We need the piece between the foot of a floor-to-ceiling support pole and the floor. The pole is held by friction alone, on tile, wood or vinyl that may be wet.

Take the underside of the steel foot disc as datum. It is flat out to 174 mm diameter. Its rim then curves down to 190 mm diameter, where the edge hangs 3.1 mm below the flat. That edge must not touch the floor. In the middle is a 33.2 mm hole with a weld bead round it that can stand slightly proud. The pole's tube, 38 mm outside and 34 mm inside, presses on the disc from above. Two 5 mm screw holes lie opposite each other on a 130 mm circle and must stay usable.

The clamping force is 1.7 kN. A user can add 1.3 kN, and up to 340 N acts sideways. We build 20,000 poles a year, with one of these in each.

Grip on a wet floor and an even bearing point to rubber. I choose EPDM, which stands up to water. Holding 340 N sideways under 1.7 kN needs a friction coefficient of 0.20; wet tile still has to be tested.

The pad is 172 mm across, which fills the disc's flat with 1 mm to spare all round. Its 4 mm thickness holds the rim's edge 0.9 mm off the floor. Under the full 3.0 kN the mean pressure is 3,035 N / 22,200 mm² = 0.14 MPa, so it hardly squashes.

The 36 mm bore leaves 1.4 mm round the disc's hole for the weld bead, and rubber still lies under the outer part of the tube's rim. Two 5 mm holes match the disc's.

A flat shape of one thickness can be cut from adhesive-backed sheet with a steel-rule die, holes included, and stuck straight on.

CAD program (FreeCAD, mm):

```python
"""Floor pad. The floor is at z = 0; the foot disc's underside, the brief's datum, is at z = 4."""

import math

import FreeCAD as App
import Part
from FreeCAD import Vector

SCREW_D = 5  # as in the foot disc, for optional 4.5 mm wood screws
SCREW_CIRCLE = 130
SCREW_ANGLE = -45
FLOOR_PAD_D, FLOOR_PAD_T = 172, 4
FLOOR_PAD_BORE = 36  # clears the weld bead round the disc's hole and still lies under the tube's rim

pad = Part.makeCylinder(FLOOR_PAD_D / 2, FLOOR_PAD_T)
holes = [Part.makeCylinder(FLOOR_PAD_BORE / 2, FLOOR_PAD_T + 2, Vector(0, 0, -1))]
for angle in (SCREW_ANGLE, SCREW_ANGLE + 180):
    a = math.radians(angle)
    x = SCREW_CIRCLE / 2 * math.cos(a)
    y = SCREW_CIRCLE / 2 * math.sin(a)
    holes.append(Part.makeCylinder(SCREW_D / 2, FLOOR_PAD_T + 2, Vector(x, y, -1)))
pad = pad.cut(holes)

result = pad
Part.show(result)
```
